In a training exercise, a robot's gripper holds a wire loop and leads it along a bent wire. Design the block by which the gripper holds the loop's stem.

The stem is 3 mm stainless rod and leaves the block forward, on the gripper's axis. It must be replaceable when learners bend it.

Two pins close on the block from opposite sides. Each has a 90-degree cone tip, 8 mm across at its base and 2.5 mm long, on the block's middle. Closed, the bases of the two cones are 25 mm apart. The block's back rests on two shoulders, 12.5 mm behind the pins' axis, which keep it square. The grip is about 70 N, and a learner's mistake may put 12 N sideways on the loop.

It should be possible to hold the loop in any of four quarter turns. Make it light and easy to see. 1,500 a year.

Four quarter turns and cone bases 25 mm apart lead straight to a 25 mm cube. Acetal is light, about 22 g before drilling, cuts cleanly, and comes in bright orange. The cube is milled from bar.

Four sides have a 90-degree dimple, 8 mm across and 4 mm deep. The pins go in 2.5 mm, so they seat on the cone's flanks and never on its bottom. The back stays flat for the shoulders.

The stem sits 15 mm deep in a 3 mm hole, countersunk to 7 mm at its mouth. An M3 set screw from one side clamps it, so a bent stem is changed in a minute. The screw is 7 mm ahead of the centre, which leaves 1.5 mm between its thread and the dimple. The 11 mm of thread between face and stem make up for the soft plastic.

Edges are broken by chamfers, and a small step runs round the front face.

The model, in OpenSCAD:

```openscad
// Tool cube.

$fn = 96;

EPS = 0.1;

CUBE = 25;
CUBE_EDGE = 1.2;
CUBE_STEP = [2, 1];  // the step round the front face: width, depth
DIMPLE = 8;
ROD_CONE = 7;
ROD_D = 3;
ROD_GRIP = 15;
ROD_SCREW_X = 7;

SCREW_D = 3;
PITCH = 0.5;
TAP_DRILL = 2.55;
DRILL_TIP = 0.36;  // the drill's point, in radii


// A place on the +y side, with its z outward.
module left(x, y, z) {
    translate([x, y, z]) rotate([-90, 0, 0]) children();
}

module ahead(x, y = 0, z = 0) {
    translate([x, y, z]) rotate([0, 90, 0]) children();
}

// A blind threaded hole below z = 0, with its tap drill running on past the thread.
module tapped(d, drill, pitch, depth) {
    r = d / 2;
    core = drill / 2;
    tap_drill_depth = depth + 2 * pitch;
    rotate_extrude()
        polygon([[0, EPS], [r, EPS], [r, -depth], [core, -depth],
                 [core, -tap_drill_depth], [0, -tap_drill_depth - DRILL_TIP * core]]);
}

// A blind drilled hole below z = 0; cone: a countersink's diameter.
module drilled(d, depth, cone) {
    r = d / 2;
    rotate_extrude()
        polygon([[0, EPS], [cone / 2 + EPS, EPS], [r, r - cone / 2],
                 [r, -depth], [0, -depth - DRILL_TIP * r]]);
}

module blank() {
    intersection() {
        cube(CUBE, center = true);
        // edges broken by CUBE_EDGE
        for_edges = (CUBE - CUBE_EDGE) * sqrt(2);
        rotate([45, 0, 0]) cube(for_edges, center = true);
        rotate([0, 45, 0]) cube(for_edges, center = true);
        rotate([0, 0, 45]) cube(for_edges, center = true);
    }
}

module front_step() {
    translate([CUBE / 2 - CUBE_STEP[1], 0, 0])
        rotate([90, 0, 90])
            linear_extrude(CUBE_STEP[1] + EPS)
                difference() {
                    square(CUBE + 2 * EPS, center = true);
                    square(CUBE - 2 * CUBE_STEP[0], center = true);
                }
}

module dimple() {
    translate([0, 0, CUBE / 2 - DIMPLE / 2])
        cylinder(h = DIMPLE / 2 + EPS, r1 = 0, r2 = DIMPLE / 2 + EPS);
}

difference() {
    blank();
    front_step();
    for (a = [0, 90, 180, 270])
        rotate([a, 0, 0]) dimple();

    // rod
    ahead(CUBE / 2) drilled(ROD_D, ROD_GRIP, ROD_CONE);
    // set screw
    left(ROD_SCREW_X, CUBE / 2, 0) tapped(SCREW_D, TAP_DRILL, PITCH, CUBE / 2);
}
```
